Both ends of a robot's base need a lower cover, 120 a year in all. In plan the end is an arc of 450 mm radius that runs into corners of 190 mm radius, on a base 820 mm long and 580 mm wide. Heights are from the floor, and angles from straight ahead, square to the rim. The cover meets a ledge at 205 mm, and at its two ends the side skirts, flat 2 mm sheets at the base's full width that reach 237 mm from its middle. Steel tabs behind it, at ±10° and ±70°, have M4 threads at 135 and 180 mm. It carries a rubber safety edge from 68 to 122 mm that reaches round to ±58°, light strips from 190 to 204 mm that run from ±30° to the cover's ends, and two M22 distance sensors at ±42° and 140 mm. A depth camera, 74 × 40 mm, looks through it at 172 mm. People and pallets will bump into it.

A curved cover with this many openings is simplest as flat work first. The outline and all holes are laser-cut in 2 mm aluminium, and the sheet is then rolled to the two radii and powder coated. No forming tool is needed, and the metal gives the rubber edge a firm back.

The band runs from 66 to 204 mm, which leaves 1 mm under the ledge. Eight 4.5 mm holes meet the tabs. The screw heads of the lower row, at 135 mm, clear the safety edge by 9 mm, so the cover comes off with the edge still glued on.

The sensors get 22.4 mm holes. The camera's window is 77 × 43 mm, 1.5 mm larger all round, so the camera can stay on its own bracket. Four 6 mm holes at ±50° let the leads of lamps and safety edge through, hidden behind those parts.

The band ends at ±78.5°, just short of the side skirts. The corner has curved in by 3.8 mm there, so the ends of flat skirts stand out by as much and can catch a leg or a pallet. The skirts' designer is therefore asked to roll their last 37 mm, at each end, to the same 190 mm radius outside. The band follows that corner too, and with the rolled ends it makes a flush joint 1 mm wide.

CAD program (OpenSCAD, mm):

```openscad
// Fascia.

$fn = 96;

BASE_L = 820;
BASE_W = 580;
END_R = 450;  // the plan: a shallow arc at each end, blended into the sides; the rear end is like the front one
CORNER_R = 190;
SKIRT_Z = 66;
LEDGE_Z = 205;
PANEL_T = 2;
CLEAR_M4 = 4.5;
CASTOR_H = 100;
CHASSIS_T = 5;
FLOOR_Z = CASTOR_H + CHASSIS_T;
TAB_ANGLES = [-70, -10, 10, 70];
FASCIA_TURN = 78.5;
FASCIA_SCREWS = [135, 180];
CAMERA = [30, 74, 40];
CAMERA_RISE = 67;
STRIP_Z = [190, 204];
SONAR_TURN = 42;
SONAR_Z = 140;
SONAR_D = 22;
ARC_STEPS = 64;

CORNER_Y = BASE_W / 2 - CORNER_R;
END_TURN = asin(CORNER_Y / (END_R - CORNER_R));  // where the end's arc meets the corner's
END_X = BASE_L / 2 - END_R;
CORNER_X = END_X + (END_R - CORNER_R) * cos(END_TURN);

// The point of the plan's +x end whose outward normal stands at this angle to x.
function rim_point(angle, inward = 0) =
    abs(angle) <= END_TURN
        ? [END_X + (END_R - inward) * cos(angle), (END_R - inward) * sin(angle)]
        : [CORNER_X + (CORNER_R - inward) * cos(angle),
           sign(angle) * CORNER_Y + (CORNER_R - inward) * sin(angle)];

// A band that follows the plan's +x end, as far as this angle to each side.
module rim_band(turn, outer, inner, heights) {
    marks = [-turn, -END_TURN, END_TURN, turn];
    angles = [
        for (i = [0:2], j = [0:ARC_STEPS - 1])
            marks[i] + (marks[i + 1] - marks[i]) * j / ARC_STEPS,
        turn
    ];
    last = len(angles) - 1;
    translate([0, 0, heights[0]])
        linear_extrude(heights[1] - heights[0])
            polygon([
                for (a = angles) rim_point(a, outer),
                for (i = [0:last]) rim_point(angles[last - i], inner)
            ]);
}

// A round hole through the band, square to its face.
module rim_hole(angle, z, d) {
    p = rim_point(angle, -1);
    translate([p[0], p[1], z])
        rotate([0, -90, angle])
            cylinder(d = d, h = 5);
}

FASCIA_ROUNDS = [
    for (a = TAB_ANGLES, z = FASCIA_SCREWS) [a, z, CLEAR_M4],
    for (k = [-1, 1]) [k * SONAR_TURN, SONAR_Z, SONAR_D + 0.4],
    for (k = [-1, 1], z = [(STRIP_Z[0] + STRIP_Z[1]) / 2 - 2, 112]) [k * 50, z, 6]
];
CAMERA_WINDOW = [CAMERA[1] + 3, CAMERA[2] + 3];
CAMERA_WINDOW_R = 4;

difference() {
    rim_band(FASCIA_TURN, 0, PANEL_T, [SKIRT_Z, LEDGE_Z - 1]);

    for (h = FASCIA_ROUNDS)
        rim_hole(h[0], h[1], h[2]);

    translate([BASE_L / 2 - 10, 0, FLOOR_Z + CAMERA_RISE])
        rotate([90, 0, 90])
            linear_extrude(20)
                offset(r = CAMERA_WINDOW_R)
                    offset(delta = -CAMERA_WINDOW_R)
                        square(CAMERA_WINDOW, center = true);
}
```
